- Job: end sheets of a servo motor's stator stack. They carry flux like the other sheets and also centre the stack in the motor's end brackets.
- Six lie at each end, so 600,000 are needed a year.
- Bracket: a 35 H7 register, 2.5 mm deep with a 0.3 mm lead-in.
- Main sheets: 0.35 mm thick, bore 20.6, twelve teeth 2.5 wide, slot mouths 1.6, slot floors 15.7 from the axis along a tooth. Windings pass straight through all sheets.
- Rotor: 20.0 mm across, turning in the bore; flux alternates at 200 Hz at rated speed and 333 Hz at top speed.
- Four M3 clamping screws pass at (±9.5, ±16) from the axis, in 3.3 mm holes of the main sheets.
- A coil former is located by three 1.0 mm pegs at radius 16.05, at 30, 150 and 270 degrees.
- The stack is laser welded along its outside.

These sheets have to match the main stack inside and the bracket outside. I keep the slots and bore identical, so the coils see one continuous tooth, and punch the same 0.35 mm M270-35A in a progressive die.

The rim finishes at 34.98 mm, js6. It is blanked with stock and ground on the welded stack, true to the bore, because loose sheets can't be stacked to that accuracy. Six sheets make 2.1 mm, of which 1.8 bears in the register past its lead-in.

The smaller rim leaves 1.24 mm of iron behind the slots, about half a tooth's width. That is a little short: a tooth's flux divides both ways, but with twelve teeth and eight poles the peak behind the slots is 1/√3 of a tooth's, which takes 1.44 mm at equal density. So this iron saturates before the teeth do. The peg holes pinch three of the teeth harder: at the root each leaves 0.85 mm of iron on either side, 1.7 mm for a tooth of 2.5, which is 32% short. I accept both, as these are 12 of the stack's 58 sheets: nine teeth with 14% less flux and three with 32% less average 18.5% in them, which is 4% less in the whole stack.

The screws cut through the rim, so each place becomes an open notch of radius 1.75 with rounded corners. The notches also take the weld seams, below the ground surface. Three 1.1 mm holes in line with teeth take the pegs.

The part in build123d (millimetres):

```python
"""Register lamination. Its rim is ground true to the bore on the finished stator; its holes take the coil former's pegs"""

from math import cos, radians, sin
from build123d import *

SCREW_X, SCREW_Y = 9.5, 16
BODY_HOLE_D = 3.3
SHEET_T = 0.35
REGISTER_D = 35
REGISTER_PLAY = 0.02
SLOTS = 12
BORE_D, TOOTH_W, SLOT_MOUTH = 20.6, 2.5, 1.6
SLOT_TOP, SLOT_FLOOR, SLOT_CORNER = 11.15, 15.7, 0.35  # along a tooth
PEG_D = 1
PEG_R = 16.05
PEG_ANGLE = 30
PEG_PLAY = 0.1
SCREWS = [(sx * SCREW_X, sy * SCREW_Y) for sy in (1, -1) for sx in (1, -1)]


def polar(radius, angle):
    return radius * cos(radians(angle)), radius * sin(radians(angle))


def around(radius, first, count):
    return [polar(radius, first + k * 360 / count) for k in range(count)]


PEGS = around(PEG_R, PEG_ANGLE, 3)


def profile(points, plane=Plane.XZ):
    with BuildSketch() as sketch:
        with BuildLine():
            Polyline(*points, close=True)
        make_face()
    return plane * sketch.sketch


def beside_tooth(along, across):
    """A point of the slot that lies on +X, measured from the tooth below it."""
    point = Vector(along, across).rotate(Axis.Z, -180 / SLOTS)
    return point.X, point.Y


def slot_outline(inset=0):
    """The slot as punched, or with an inset as coated."""
    half, mouth, top, side, floor = radians(180 / SLOTS), SLOT_MOUTH / 2 - inset, SLOT_TOP + inset, TOOTH_W / 2 + inset, SLOT_FLOOR - inset
    lower = [(BORE_D / 2 - 1, -mouth), beside_tooth(top, (top * sin(half) - mouth) / cos(half)), beside_tooth(top, side), beside_tooth(floor, side)]
    with BuildSketch() as sketch:
        add(profile([*lower, (floor / cos(half), 0), *((x, -y) for x, y in reversed(lower))], Plane.XY))
        fillet(sketch.vertices().filter_by(lambda v: v.X > BORE_D / 2), SLOT_CORNER - inset)
    return sketch.sketch


def slotted(outline, inset=0):
    with BuildSketch() as sketch:
        add(outline)
        Circle(BORE_D / 2, mode=Mode.SUBTRACT)
        with PolarLocations(0, SLOTS, 180 / SLOTS):
            add(slot_outline(inset), mode=Mode.SUBTRACT)
    return sketch.sketch


def register_outline(stock=0):
    with BuildSketch() as sketch:
        Circle((REGISTER_D - REGISTER_PLAY) / 2 + stock)
        with Locations(*SCREWS):
            Circle(BODY_HOLE_D / 2 + 0.1, mode=Mode.SUBTRACT)
        fillet(sketch.vertices(), 0.3)
    return sketch.sketch


outline = register_outline()
holes = PEGS
diameter = PEG_D + PEG_PLAY

with BuildPart() as part:
    extrude(slotted(outline), amount=SHEET_T)
    with Locations(*holes):
        Hole(diameter / 2)

result = part.part
```
